- Job: close the battery opening on top of a camera aircraft that flies at up to 120 km/h. Crews open it at every battery change.
- Datum: x from the centre plane, y from the nose, in mm.
- Opening: x ±50, y 256 to 444, corner radius 12, in a gently domed shell.
- A cover in front and at both sides, 1.5 high, leaves a bay 115.6 wide that starts at y 247.2, with corner radius 18.8. The tops should be flush. The cover ends at y 382 beside the hatch. Behind, the bay is open, so that the hatch can be tipped up and slid 8 aft to unhook.
- Two metal plates hang below, with M2.5 threads at (±15, 265) and (±15, 437). Their tops lie 2.9 below the shell's outer face at the threads. The front plate hooks under the shell's edge.
- One M3 button-head bolt at (0, 432) passes the rear plate into the frame.
- Suction: about 680 Pa, or 16 N over the whole part.
- Light rain; 150 a year.

It must follow a domed shell and reach down to flat plates, so I sinter it from nylon and paint it. Formed sheet would need separate bosses.

The panel is 114 × 202 mm with 18 mm corners, which leaves 0.8 mm to the cover in front and at the sides. It overlaps the opening by 7 mm at the sides, 8 mm in front and 6 mm behind, so rain has to creep under a lip. It starts 0.2 mm above the shell and ends flush at 1.5 mm, a wall of 1.3 mm. That is enough for 16 N spread over the whole face.

Four bosses, 7.6 mm across with 2.8 mm holes, carry the plates. A fifth, 8.6 mm across with a 3.4 mm hole, takes the bolt. Flat seats under the heads keep the screws square on the curved top. The crew undoes only the one bolt.

The part in CadQuery (millimetres):

```python
"""Battery hatch."""

import math
import cadquery as cq

UP, DOWN = 1, -1
LEFT, RIGHT = 1, -1
TIP_X = 1025
REFLEX, REFLEX_X = 0.5, (160, 280)  # the section's tail is swept up, from nothing to all between these stations
SEAM_Y, TAIL_Y = 145, 812
EDGE = 0.6  # half the trailing edge
WING = (  # x, leading edge, trailing edge, height above and below the chord
    (0, 120, 745, 34, 24), (60, 190, 716, 33, 23), (90, 232, 704, 31, 21), (130, 280, 695, 28, 18), (180, 318, 688, 25, 15.5),
    (245, 353, 684, 23, 14), (300, 359, 682, 22, 13.5), (360, 349, 678, 22, 13.5), (430, 343, 675, 22, 13.5), (510, 367, 683, 21, 13),
    (690, 439, 708, 17.5, 11), (870, 521, 734, 14, 9), (940, 560, 743, 12, 7.8), (985, 604, 748, 9.2, 6.2), (1010, 652, 750, 6.2, 4.5),
    (1019, 684, 751, 4, 3.1), (TIP_X, 722, 751, 1.6, 1.5))
POD = (  # y, half width, height above and below the chord
    (40, 62, 36, 52), (106, 72, 45, 58), (SEAM_Y, 77, 51, 61), (240, 85, 60, 64), (322, 86, 63, 63), (415, 83, 64, 59), (508, 77, 61, 53),
    (590, 69, 57, 46), (672, 59, 51, 39), (740, 48, 45, 33), (TAIL_Y, 33, 36, 26), (890, 20, 27, 19))
SHOULDER = {UP: 2.5, DOWN: 3.2}  # fullness of the pod's section
BLEND = 1100  # fillet between pod and wing, in mm2 of squared height
STUB_RIB_X = 150
COVER_GAP, COVER_TOP = 0.2, 1.5
HATCH, HATCH_R = (57, 248, 450), 18
HATCH_SCREWS, HATCH_SCREW_X, HATCH_BOSS = (265, 437), 15, 4.2
HATCH_BOLT_Y = 432


def slopes(rows):
    """Slopes at the rows of the natural cubic spline through each column."""
    steps = [b[0] - a[0] for a, b in zip(rows, rows[1:])]
    left, right = [0, *(1 / h for h in steps)], [*(1 / h for h in steps), 0]
    columns = []
    for values in list(zip(*rows))[1:]:
        rise = [0, *(3 * (b - a) / h ** 2 for a, b, h in zip(values, values[1:], steps)), 0]
        found = [0.0] * (len(rows) + 1)
        for _ in range(40):
            for k in range(len(rows)):
                found[k] = (rise[k] + rise[k + 1] - left[k] * found[k - 1] - right[k] * found[k + 1]) / (2 * (left[k] + right[k]))
        columns.append(found)
    return list(zip(*columns))


SLOPES = {rows: slopes(rows) for rows in (WING, POD)}


def row(rows, s):
    """The table's values at s."""
    k = min(max(sum(r[0] < s for r in rows) - 1, 0), len(rows) - 2)
    h = rows[k + 1][0] - rows[k][0]
    t = (s - rows[k][0]) / h
    return [(1 + 2 * t) * (1 - t) ** 2 * a + t * (1 - t) ** 2 * h * p + t * t * (3 - 2 * t) * b + t * t * (t - 1) * h * q
            for a, b, p, q in zip(rows[k][1:], rows[k + 1][1:], *SLOPES[rows][k:k + 2])]


def square(x, y, side):
    """The squared height of the skin, negative outside the plan: a reflexed aerofoil that is filleted into the pod."""
    x = abs(x)
    nose, tail, above, below = row(WING, x)
    u = (y - nose) / (tail - nose)
    v = min(max(u, 0), 1)
    crest = 3.09 * above * (1 - 0.55 * v)
    ramp = min(max((x - REFLEX_X[0]) / (REFLEX_X[1] - REFLEX_X[0]), 0), 1)
    reflex = 1 - side * REFLEX * ramp ** 2 * (3 - 2 * ramp) * v ** 2
    wing = u * ((crest * reflex * (1 - v)) ** 2 + EDGE ** 2) if u < 1 else EDGE ** 2 - 1.5 * (y - tail) ** 2 - 0.3 * (y - tail)
    wing_ratio = (2.6 * below / crest) ** 2
    if x > STUB_RIB_X:
        return wing if side == UP else wing * wing_ratio
    half, top, bottom = row(POD, y)
    q = x / half + 1e-7
    pod = top ** 2 * (1 - q ** SHOULDER[UP] - max((SEAM_Y - 10 - y) / 70, (y - TAIL_Y + 6) / 50, 0) ** 3)
    pod_ratio = (bottom / top) ** 2 * (1 - q ** SHOULDER[DOWN]) / (1 - q ** SHOULDER[UP])
    reach = BLEND + max(wing, 0)
    near = max(1 - abs(pod - wing) / reach, 0)
    share = 1 - near ** 2 / 2 if pod > wing else near ** 2 / 2
    upper = max(pod, wing) + reach / 6 * near ** 3
    return upper if side == UP else upper * (share * pod_ratio + (1 - share) * wing_ratio)


def height(x, y, side=UP):
    return math.sqrt(max(square(x, y, side), 0))


def lean(x, y, side):
    """The skin's outward normal, not scaled."""
    d = 0.01
    return cq.Vector((square(x - d, y, side) - square(x + d, y, side)) / (2 * d), (square(x, y - d, side) - square(x, y + d, side)) / (2 * d), 2 * height(x, y, side))


def limit(test, inside, outside):
    """The last value between inside and outside that passes the test."""
    for _ in range(26):
        middle = (inside + outside) / 2
        inside, outside = (middle, outside) if test(middle) else (inside, middle)
    return inside


def steps(a, b, count):
    return [a + (b - a) * k / count for k in range(count + 1)]


def crowded(a, b, count):
    """Steps from a to b that close up toward both ends."""
    first, last = math.cos(0.03), math.cos(0.96 * math.pi)
    return [a + (b - a) * (first - math.cos(t)) / (first - last) for t in steps(0.03, 0.96 * math.pi, count)]


def chord_ends(x, test):
    nose, tail = row(WING, abs(x))[:2]
    return [limit(test, nose + 0.3 * (tail - nose), outside) for outside in (POD[0][0], POD[-1][0])]


def stations(first, last, count, weight):
    """Span stations at even steps along the plan's edges."""
    xs = steps(first, last, 500)
    ends = [chord_ends(x, lambda y: square(x, y, UP) > EDGE ** 2) for x in xs]
    run = [0]
    for a, b in zip(ends, ends[1:]):
        run.append(run[-1] + math.hypot(xs[1] - xs[0], weight * (b[0] - a[0]), 2 * weight * (b[1] - a[1])))
    spots = [(min(sum(r <= s for r in run) - 1, 499), s) for s in steps(0, run[-1], count)]
    return [xs[k] + (xs[1] - xs[0]) * (s - run[k]) / (run[k + 1] - run[k]) for k, s in spots]


def aerofoil(x, side, depth, count, flat):
    """Half of the section at x, depth under the skin."""
    least = EDGE ** 2 if depth <= 0 else 0
    ends = chord_ends(x, lambda y: square(x, y, side) > least and lean(x, y, side).Length > 2 * depth)
    points = [cq.Vector(x, y, height(x, y, side)) - lean(x, y, side).normalized() * depth for y in crowded(*ends, count)]
    points = [cq.Vector(points[0].x if flat else p.x, p.y, side * p.z if 0 < k < count or depth <= 0 else 0) for k, p in enumerate(points)]
    a, b = points[0], points[-1]
    corners = [b, a] if depth > 0 else [b, cq.Vector(b.x, b.y + 0.2, -2 * side), cq.Vector(a.x, a.y - 0.2, -2 * side), a]
    return cq.Wire.assembleEdges([
        cq.Edge.makeSpline(points, parameters=list(range(count + 1))),
        *(cq.Edge.makeLine(p, q) for p, q in zip(corners, corners[1:])),
    ])


def centre_form(side, depth=0):
    """Upper or lower half of the centre body, running on past its trim lines."""
    half = stations(0, 290, 48, 0.6)
    xs = [-x for x in half[:0:-1]] + half
    return cq.Workplane(obj=cq.Solid.makeLoft([aerofoil(x, side, depth, 56, x in (xs[0], xs[-1])) for x in xs]))


def overlay(outline):
    """A cover of that plan outline, lying on the centre body."""
    return centre_form(UP, -COVER_TOP).intersect(outline).cut(centre_form(UP, -COVER_GAP))


def panel_outline(half, y0, y1, radius):
    return (
        cq.Workplane("XY", origin=(0, (y0 + y1) / 2, 3))
        .rect(2 * half, y1 - y0)
        .extrude(77)
        .edges("|Z")
        .fillet(radius)
    )


def hatch_seat(y):
    return round(height(HATCH_SCREW_X, y) + COVER_TOP - 0.2, 1)


HATCH_BOLT_Z = round(height(0, HATCH_BOLT_Y) + COVER_TOP - 0.2, 1)

spots = [(s * HATCH_SCREW_X, y, hatch_seat(y), hatch_seat(y) - HATCH_BOSS, 2.8, 5.2) for s in (LEFT, RIGHT) for y in HATCH_SCREWS]
spots.append((0, HATCH_BOLT_Y, HATCH_BOLT_Z, hatch_seat(HATCH_SCREWS[1]) - HATCH_BOSS, 3.4, 6.2))

part = overlay(panel_outline(*HATCH, HATCH_R))
for x, y, seat, foot, hole, head in spots:
    boss = cq.Workplane("XY", origin=(x, y, foot)).circle(head / 2 + 1.2).extrude(seat - foot - 0.5)
    shank = cq.Workplane("XY", origin=(x, y, foot)).circle(hole / 2).extrude(10)
    recess = cq.Workplane("XY", origin=(x, y, seat)).circle(head / 2).extrude(3)
    part = part.union(boss).cut(shank).cut(recess)

result = part
```
